Two springs hold up the screen of a hand printing press, and this part anchors them to the rear end of a steel beam 60 mm wide and 30 mm high. Each spring ends in a turnbuckle hook of 4.5 mm wire with a 7.5 mm eye, which pulls forward with 264 N when the screen is down, 67 mm to one side of the beam's middle and 68.5 mm above its top, and must swing through 55 degrees as the screen moves. The lifting arm's tail passes 2 mm ahead of the plane of the beam's end, so nothing may stand out forward there; the press is used indoors and wiped damp, and 8,000 are made a year.

The hooks pull well above the beam: 2 x 264 N x 68.5 mm = 36 N m. If only the beam's 60 mm width carried that, a flat 4 mm plate would bear 226 MPa, almost the yield point of S235. So I use S355 and press crossed ribs into it.

The ribs are 10 mm wide and 2.5 mm deep, and cross above the beam on their way to the ears. They stand out to the rear, because the arm's tail passes close in front. Across the beam's width they stay above its top edge, where the weld runs, and they end about 11 mm short of the ears' holes.

The plate is 146 mm wide and 90 mm high, with an ear of 9 mm radius at each top corner. An 8 mm hole passes the 4.5 mm wire and leaves a 5 mm web. Web and plate measure 6.4 mm across the diagonal, so the hook's 7.5 mm eye can swing round them. The plate is blanked, ribbed, trimmed and pierced.

The model, in FreeCAD:

```python
"""Spring plate.

x = 0 is the beam's middle. y runs up from the plate's lower edge, which lies
28 mm below the beam's top, and z runs to the rear from the beam's end.
"""

import math

import FreeCAD as App
import Part
from FreeCAD import Vector

PLATE = 4
RIB_H = 2.5
SIDES = (-1, 1)
BACK_W = 146
BACK_H = 90
BACK_R = 4
EAR_X, EAR_R, EAR_HOLE, EAR_FILLET = 67, 9, 8, 2
X_RIB_L, X_RIB_W, X_RIB_ANGLE, X_RIB_UP, X_RIB_CROTCH = 124, 10, 26, 50, 3


def line(a, b):
    return Part.LineSegment(a, b).toShape()


def arc(a, b, c):
    return Part.Arc(a, b, c).toShape()


def x_section(inset, z):
    """The outline of the crossed ribs at height z, drawn in by inset."""
    w = X_RIB_W / 2 - inset
    r = X_RIB_CROTCH + inset
    end = (X_RIB_L - X_RIB_W) / 2

    def at(angle, along, side=0):
        a = math.radians(angle)
        return Vector(along * math.cos(a) - side * math.sin(a),
                      X_RIB_UP + along * math.sin(a) + side * math.cos(a), z)

    arms = (X_RIB_ANGLE, 180 - X_RIB_ANGLE, 180 + X_RIB_ANGLE, 360 - X_RIB_ANGLE)
    edges = []
    for i, angle in enumerate(arms):
        following = arms[(i + 1) % 4]
        half_before = (angle - arms[i - 1]) % 360 / 2
        half_after = (following - angle) % 360 / 2
        # where the crotch fillets touch the sides of the arm
        before = (w + r) / math.tan(math.radians(half_before))
        after = (w + r) / math.tan(math.radians(half_after))
        crotch = (w + r) / math.sin(math.radians(half_after)) - r
        edges += [
            line(at(angle, before, -w), at(angle, end, -w)),
            arc(at(angle, end, -w), at(angle, end + w), at(angle, end, w)),
            line(at(angle, end, w), at(angle, after, w)),
            arc(at(angle, after, w), at(angle + half_after, crotch), at(following, after, -w)),
        ]
    return Part.Wire(edges)


def x_rib(skin):
    """The crossed ribs on z = skin: the groove for a skin of 0, its back for one of PLATE."""
    grow = skin * math.tan(math.radians(22.5))
    sections = [x_section(inset, skin + height)
                for height, inset in ((0, -grow), (RIB_H, RIB_H - grow))]
    return Part.makeLoft(sections, True, True)


def back_plate():
    """The flat plate with its two ears."""
    x = BACK_W / 2
    reach = EAR_R + EAR_FILLET
    # centres of the fillets between ear and plate, on the right
    side_x = x + EAR_FILLET
    side_y = BACK_H - math.sqrt(reach**2 - (side_x - EAR_X)**2)
    top_x = EAR_X - math.sqrt(reach**2 - EAR_FILLET**2)
    top_y = BACK_H + EAR_FILLET
    bend = BACK_R * (1 - math.sqrt(0.5))

    # each side runs from the bottom edge up around the ear to the top edge
    outlines = []
    for s in SIDES:
        ear = Vector(s * EAR_X, BACK_H, 0)
        side = Vector(s * side_x, side_y, 0)
        top = Vector(s * top_x, top_y, 0)
        ear_side = ear + (side - ear) * (EAR_R / reach)
        ear_top = ear + (top - ear) * (EAR_R / reach)
        side_mid = side + (Vector(-s, 0, 0) + (ear - side).normalize()).normalize() * EAR_FILLET
        top_mid = top + (Vector(0, -1, 0) + (ear - top).normalize()).normalize() * EAR_FILLET
        outlines.append([
            arc(Vector(s * (x - BACK_R), 0, 0), Vector(s * (x - bend), bend, 0), Vector(s * x, BACK_R, 0)),
            line(Vector(s * x, BACK_R, 0), Vector(s * x, side_y, 0)),
            arc(Vector(s * x, side_y, 0), side_mid, ear_side),
            arc(ear_side, ear + Vector(s, 1, 0).normalize() * EAR_R, ear_top),
            arc(ear_top, top_mid, Vector(s * top_x, BACK_H, 0)),
        ])
    left, right = outlines
    bottom_edge = line(Vector(-x + BACK_R, 0, 0), Vector(x - BACK_R, 0, 0))
    top_edge = line(Vector(top_x, BACK_H, 0), Vector(-top_x, BACK_H, 0))

    shape = Part.Face(Part.Wire([bottom_edge] + right + [top_edge] + left[::-1]))
    body = shape.extrude(Vector(0, 0, PLATE))
    for s in SIDES:
        body = body.cut(Part.makeCylinder(EAR_HOLE / 2, PLATE + 2, Vector(s * EAR_X, BACK_H, -1)))
    return body


plate = back_plate()
plate = plate.fuse(x_rib(PLATE)).removeSplitter()
plate = plate.cut(x_rib(0))

result = plate
Part.show(result)
```
